Closes the electronics bay of a hollow joint motor and guides the user's cables through it. Heights from the motor's mounting face, which lies flat on the host; nothing may stand out below it.

- Housing: a round pocket, 56 mm across. Four 6 mm bosses reach in from its wall, centred on a 53 circle at 45° to the axes. On -y it opens into a window 23.5 wide.
- Seats: four bosses with faces at 1.7, tapped M2, on a 48 circle at 30°, 150°, 210° and 330°.
- Circuit board: at 4.0–5.6, with a 22.8 hole round the axis.
- Shaft: turns at up to 530 rpm; its end is at 9.9, its bore 20.
- Cables need at least 18 mm clear and must touch neither board nor sharp edges.
- Six transistors shed heat through a soft pad, 27 x 5, centred 16.3 out on +y.
- 1,500 a year.

Heat from the pad and a thin tube round the cables both suit 6061-T6. I turn plate and collar as one from bar and mill the outline.

The seats lie at 1.7, so a 1.5 mm plate ends 0.2 mm inside the mounting face and the host never bears on it. The M2 screws are countersunk, their heads 0.1 below the surface.

The collar carries the shaft's 20 mm bore on to the rear. It is 21.8 outside, which leaves 0.5 all round in the board's hole, and it stops 0.5 short of the turning shaft. Its inner end has a 0.5 chamfer, so a cable pushed through doesn't catch there. The rear mouth, where cables bend, is rounded to 1.2 mm.

The outline follows the pocket and its four large bosses with 0.25 play. A tongue 23 mm wide enters the window and ends in a straight edge 26.5 from the axis. It shows at a glance which way round the cover goes.

The part in CadQuery (millimetres):

```python
"""Rear cover; z = 0 is its outer face, at height 0.2 from the mounting face."""

import math
import cadquery as cq

BODY_D = 60
SEAM_EDGE = 0.2
WINDOW_W = 23.5
REAR_BORE = 20
SHAFT_END_Z = 9.9
POCKET_D = 56
POCKET_R = 2.2
MOUNT_PCD, MOUNT_ANGLES, MOUNT_BOSS_D = 53, (45, 135, 225, 315), 6
COVER_PCD, COVER_ANGLES = 48, (30, 150, 210, 330)
COVER_T, COVER_FLAT = 1.5, 26.5
COVER_Z, COVER_PLAY, COVER_R = 0.2, 0.25, 1.1
COLLAR_D, COLLAR_GAP, COLLAR_EDGE, MOUTH_R = 21.8, 0.5, 0.5, 1.2  # a standing liner for the user's cables, up to the shaft's end
COLLAR_H = SHAFT_END_Z - COLLAR_GAP - COVER_Z
COVER_HOLE, COVER_HEAD, HEAD_SUNK = 2.4, 4.5, 0.1  # for ISO 10642 M2
COVER_SINK = COVER_HEAD + 2 * HEAD_SUNK


def polar(r, angle):
    return r * math.cos(math.radians(angle)), r * math.sin(math.radians(angle))


def on_circle(d, angles):
    return [polar(d / 2, a) for a in angles]


COVER_HOLES = on_circle(COVER_PCD, COVER_ANGLES)


def pocket_plate(play=0, corner=POCKET_R):
    """Fills the base's pocket round the mounting bosses, less a play."""
    bosses = (
        cq.Workplane("XY")
        .polarArray(MOUNT_PCD / 2, MOUNT_ANGLES[0], 360, len(MOUNT_ANGLES))
        .circle(MOUNT_BOSS_D / 2 + play)
        .extrude(COVER_T)
    )
    return (
        cq.Workplane("XY")
        .circle(POCKET_D / 2 - play)
        .extrude(COVER_T)
        .cut(bosses)
        .edges("|Z")
        .filter(lambda e: abs(e.Center().y) > 1)
        .fillet(corner - play)
    )


def cover_plate():
    """Fills the pocket's mouth; a tongue in the window clocks it."""
    tongue = (
        cq.Workplane("XY")
        .center(0, -COVER_FLAT / 2)
        .rect(WINDOW_W - 2 * COVER_PLAY, COVER_FLAT)
        .extrude(COVER_T)
    )
    below_flat = (
        cq.Workplane("XY")
        .center(0, -COVER_FLAT - BODY_D / 2)
        .rect(BODY_D, BODY_D)
        .extrude(COVER_T)
    )
    return (
        pocket_plate(COVER_PLAY)
        .union(tongue)
        .cut(below_flat)
        .edges("|Z")
        .edges(">>Y[1]")  # the tongue's roots
        .fillet(COVER_R)
    )


collar = cq.Workplane("XY").circle(COLLAR_D / 2).extrude(COLLAR_H)

cover = cover_plate().union(collar)
cover = cover.faces(">Z").edges().chamfer(SEAM_EDGE)
cover = cover.faces(">Z").workplane(origin=(0, 0, 0)).hole(REAR_BORE)
cover = cover.faces(">Z").edges(cq.selectors.RadiusNthSelector(0)).chamfer(COLLAR_EDGE)
cover = cover.faces("<Z").edges(cq.selectors.NearestToPointSelector((0, 0, 0))).fillet(MOUTH_R)
cover = (
    cover.faces("<Z")
    .workplane(origin=(0, 0, 0))
    .pushPoints(COVER_HOLES)
    .cskHole(COVER_HOLE, COVER_SINK, 90)
)

result = cover
```
